Two small lamps shine out of a toy robot's face at x ±8.5, height 239, and need a dark, smooth cover that hides them when off and shows them when lit. The cover fills a recess in the head, 0.1 mm outside an outline with corners at x ±14, height 245.5 (radius 4), x ±15.5, height 235 (radius 4) and x ±6, height 230.5 (radius 8); its floor lies 12 mm ahead of the head's seam, is 1.6 mm thick, and has 2.4 mm holes on the middle line at heights 243.2 and 232.8 and a 5 mm hole in front of each lamp. The face around it is an ellipsoid centred on the seam at height 236.6, with half axes of 21.7 mm across, 24.2 mm forwards and 23.5 mm up; children will handle the cover indoors, and 100,000 are needed a year.

Smoke-tinted polycarbonate passes the lamps' light, hides what lies behind, and is tough enough for a face that gets dropped. It is injection moulded, opening straight forwards.

The outside follows the head's ellipsoid but stands 0.3 mm proud, so a small mismatch reads as an intended edge. The inside is hollowed to a 1.5 mm front wall, which keeps the light path even and avoids a thick lump that would sink. A rim about 1.3 mm wide rests on the recess's floor.

Two tabs, 3 mm wide and 1.2 mm thick, carry the rim on through the floor at the middle of its top and bottom edges. They are moulded to stand 3.4 mm out behind the floor, and are formed by heat into 4.6 x 2.8 mm heads there. On the middle line they stay clear of both lamps. Studs for the floor's 2.4 mm holes would need solid bosses 3 mm thick, twice the front wall, which would leave two sink marks in the smooth face. So the head's designer is asked for two slots in place of those holes, 3.2 mm wide and 1.5 mm high, on the middle line at heights 244.1 to 245.6 and 230.4 to 231.9, flush with the recess's wall.

The part in FreeCAD (millimetres):

```python
"""Visor."""

import math
import FreeCAD as App
import Part
from FreeCAD import Vector

NECK_Z = 214.5
DRAFT, SKIN_DRAFT, CORE_DRAFT = 1, 1.5, 0.7
DEEP = 36                                     # past every wall
TAB_END = 3.4                                 # the tabs are moulded to stand out so far behind the recess's floor
Z = Vector(0, 0, 1)


def tan(degrees):
    return math.tan(math.radians(degrees))


def rect(a0, a1, b0, b1, radius=0):
    return [(a0, b0, radius), (a1, b0, radius), (a1, b1, radius), (a0, b1, radius)]


def contour(corners, h, inset=0):
    """A closed outline of corners (a, b, radius), set in by inset."""
    points = [Vector(a, b, 0) for a, b, radius in corners]
    hand = math.copysign(1, sum(p.cross(q).z for p, q in zip(points, points[1:] + points[:1])))
    place, ends = lambda v: Vector(v.x, h, v.y), []
    for k, (a, b, radius) in enumerate(corners):
        u = (points[k] - points[k - 1]).normalize()
        v = (points[(k + 1) % len(points)] - points[k]).normalize()
        tip = points[k] + Z.cross(u + v) * (hand * inset / (1 + u.dot(v)))
        if radius:
            radius = max(radius - inset * hand * math.copysign(1, u.cross(v).z), 0.1)
        half = math.acos(u.dot(v)) / 2
        leg = radius * math.tan(half)
        middle = tip + (v - u).normalize() * (radius * (1 / math.cos(half) - 1))
        ends.append((tip - u * leg, middle, tip + v * leg, radius))
    edges = []
    for (start, middle, end, radius), following in zip(ends, ends[1:] + ends[:1]):
        if radius:
            edges.append(Part.Arc(place(start), place(middle), place(end)).toShape())
        if (following[0] - end).Length > 1e-6:
            edges.append(Part.LineSegment(place(end), place(following[0])).toShape())
    return Part.Wire(edges)


def prism(corners, h0, h1, draft=DRAFT, inset=0):
    """A rib, pad or window with that outline at h0, narrowing toward h1 by its draft."""
    return Part.makeLoft([contour(corners, h0, inset), contour(corners, h1, inset + abs(h1 - h0) * tan(draft))], True, True)


def even(rows, step, crowd=0):
    """Rows at steps that crowd toward both ends, on curves that pass through the given ones and never overshoot them."""
    steps = [math.hypot(b[0] - a[0], max(abs(v - u) for u, v in zip(a[1:3], b[1:3]))) for a, b in zip(rows, rows[1:])]
    rates = [[(v - u) / h for u, v in zip(a, b)] for a, b, h in zip(rows, rows[1:], steps)]
    slopes = [rates[0], *([2 * p * q / (p + q) if p * q > 0 else 0 for p, q in zip(a, b)] for a, b in zip(rates, rates[1:])), rates[-1]]
    out, count = [], max(round(sum(steps) / step), 4)
    for i in range(count + 1):
        s, k = sum(steps) * (i / count - crowd * math.sin(math.tau * i / count)), 0
        while k < len(steps) - 1 and s > steps[k]:
            s, k = s - steps[k], k + 1
        t, h = s / steps[k], steps[k]
        out.append([(1 + 2 * t) * (1 - t) ** 2 * a + t * (1 - t) ** 2 * h * p + t * t * (3 - 2 * t) * b + t * t * (t - 1) * h * q
                    for a, b, p, q in zip(rows[k], rows[k + 1], slopes[k], slopes[k + 1])])
    return out


def limb(rows, depth, step=2.5, crowd=0.08):
    """A skin lofted along z and filled to that depth behind it. A row (z, half width, height, fullness)
    is one section: fullness 0.55 is an ellipse and 1 nearly square."""
    chain = even(rows, step, crowd)
    z0, z1, sections = chain[0][0], chain[-1][0], []
    for k, (z, half, high, full) in enumerate(chain):
        below, above = chain[max(k - 1, 0)], chain[min(k + 1, len(chain) - 1)]
        steep = min(math.hypot(1, abs(above[1] - below[1]) / (above[0] - below[0])), 3)
        lean = min(high * tan(SKIN_DRAFT) * steep, half / 4)
        shear = tan(SKIN_DRAFT) * (z0 + z1 - 2 * z) / (z1 - z0)
        side, crown = half - lean * full, (half - lean) * full
        points = [(-half, 0), (-side, high * full), (-crown, high), (crown, high), (side, high * full), (half, 0)]
        curve = Part.BSplineCurve()
        curve.buildFromPolesMultsKnots([Vector(a, h, z + shear * h) for a, h in points], [4, 2, 4], [0, 0.5, 1], False, 3)
        sections.append(Part.Wire([curve.toShape()]))
    skin = Part.makeLoft(sections, False, False, False, 8).Faces[0]
    return Part.Solid(skin.extrude(Vector(0, -depth, 0)).Shells[0])


HEAD_Z, HEAD_HALF, HEAD_FRONT, HEAD_HIGH, HEAD_BASE = 236.6, 21.7, 24.2, 23.5, NECK_Z + 0.1
VISOR = [(-14, 245.5, 4), (-15.5, 235, 4), (-6, 230.5, 8), (6, 230.5, 8), (15.5, 235, 4), (14, 245.5, 4)]
VISOR_SEAT, VISOR_FLOOR = 12, 10.4
VISOR_TABS = [rect(-1.5, 1.5, 244.25, 245.45), rect(-1.5, 1.5, 230.55, 231.75)]  # just inside the rim's faces


def skull(by=0, base=HEAD_BASE):
    """The front of the head's skin, grown by so much."""
    high, depth = HEAD_HIGH + by, HEAD_FRONT + by
    first, last = math.asin((base - HEAD_Z) / high), math.radians(86)
    angles = [first + (last - first) * k / 24 for k in range(25)]
    return limb([(HEAD_Z + high * math.sin(a), (HEAD_HALF + by) * math.cos(a), depth * math.cos(a), .555) for a in angles], depth)


blank = False                                 # the blank has its tabs straight, as moulded

hollow = skull(-1.2, 220).common(prism(VISOR, VISOR_SEAT - 1, DEEP, inset=1.3))
visor = skull(0.3).common(prism(VISOR, VISOR_SEAT, DEEP)).cut(hollow)
tabs = [prism(tab, VISOR_SEAT + 0.3, VISOR_FLOOR - (TAB_END if blank else 0.5), CORE_DRAFT) for tab in VISOR_TABS]  # they carry the rim on through the floor
if not blank:
    tabs += [prism(tab, VISOR_FLOOR, VISOR_FLOOR - 1, 17, inset=-0.8) for tab in VISOR_TABS]  # their heat-staked heads

result = visor.multiFuse(tabs)
Part.show(result)
```
